A shaft encoder's hub is fixed to a motor shaft that may run out by 0.05 mm, and this bracket keeps the encoder's body from turning without forcing its small bearings. Taking the shaft's axis as datum, the body is held by two M3 screws at (0, ±14.5) and the motor's rear plate offers two M3 threads at (±26, 0), in the same plane; the shaft passing through is up to 12 mm across. The body must be adjustable by about 4° each way to set its zero, inside a cap of 65 mm bore; 10,000 brackets are needed a year.

The bracket has to be stiff in one direction of motion and soft in two, so it is a flat cross flexure stamped from 0.3 mm stainless spring steel 301.

A stiff middle, 42 by 19 mm, is bored 14 to clear the shaft. Arms 0.8 wide along y carry the ears for the plate's screws and give in x. Arms along x carry the encoder's tabs and give in y. Turning would have to stretch the arms, so that direction stays stiff.

Each ear hangs on two arms with 9.5 mm free. As built-in beams, the four give 4 × 12 × 190,000 × 0.0128 / 9.5³ = 136 N/mm, so 0.05 mm of run-out puts about 7 N on the encoder. The longer arms along x are softer still.

Slots in the ears allow 2 mm each way at radius 26, which is 4.4°.

CAD program (CadQuery, mm):

```python
"""Encoder bracket. A flat cross flexure, stiff against turning only: slim arms along y carry the ears and give in x, slim arms along x carry the
encoder's tabs and give in y. The ears' slots let the zero be set."""

import cadquery as cq

M3 = (3, 0.5, 2.5, 3.4)
BRACKET_R = 26
ENCODER_SCREW_R = 14.5
BRACKET_T, BRACKET_SIZE, BRACKET_ID, BRACKET_TRAVEL = 0.3, (48, 34), 14, 4
BRACKET_ARM, BRACKET_POST, BRACKET_CORNER = 0.8, 4, 0.3
BRACKET_WEB, BRACKET_SLOT_L = (42, 19), 29  # the stiff middle, and the slots beside it
BRACKET_EAR, BRACKET_TAB_D = (7, 10), 7

(long, wide), (web_l, web_w) = BRACKET_SIZE, BRACKET_WEB
slot_x = (long - web_l) / 2 - BRACKET_ARM
slot_y = (wide - web_w) / 2 - BRACKET_ARM
ears = [(-BRACKET_R, 0), (BRACKET_R, 0)]
tabs = [(0, -ENCODER_SCREW_R), (0, ENCODER_SCREW_R)]

bracket = (
    cq.Workplane("XY")
    .rect(long, wide)
    .extrude(BRACKET_T)
    .pushPoints([(-(web_l + slot_x) / 2, 0), ((web_l + slot_x) / 2, 0)])
    .rect(slot_x, BRACKET_SLOT_L)
    .cutBlind(BRACKET_T)
    .pushPoints([(0, -(web_w + slot_y) / 2), (0, (web_w + slot_y) / 2)])
    .rect(web_l - 2 * BRACKET_POST, slot_y)
    .cutBlind(BRACKET_T)
    .pushPoints(ears)
    .rect(*BRACKET_EAR)
    .extrude(BRACKET_T)
    .pushPoints(tabs)
    .circle(BRACKET_TAB_D / 2)
    .extrude(BRACKET_T)
    .edges("|Z")
    .fillet(BRACKET_CORNER)
    .moveTo(0, 0)
    .circle(BRACKET_ID / 2)
    .cutBlind(BRACKET_T)
    .pushPoints(ears)
    .slot2D(BRACKET_TRAVEL + M3[3], M3[3], 90)
    .cutBlind(BRACKET_T)
    .pushPoints(tabs)
    .circle(M3[3] / 2)
    .cutBlind(BRACKET_T)
)

result = bracket
```
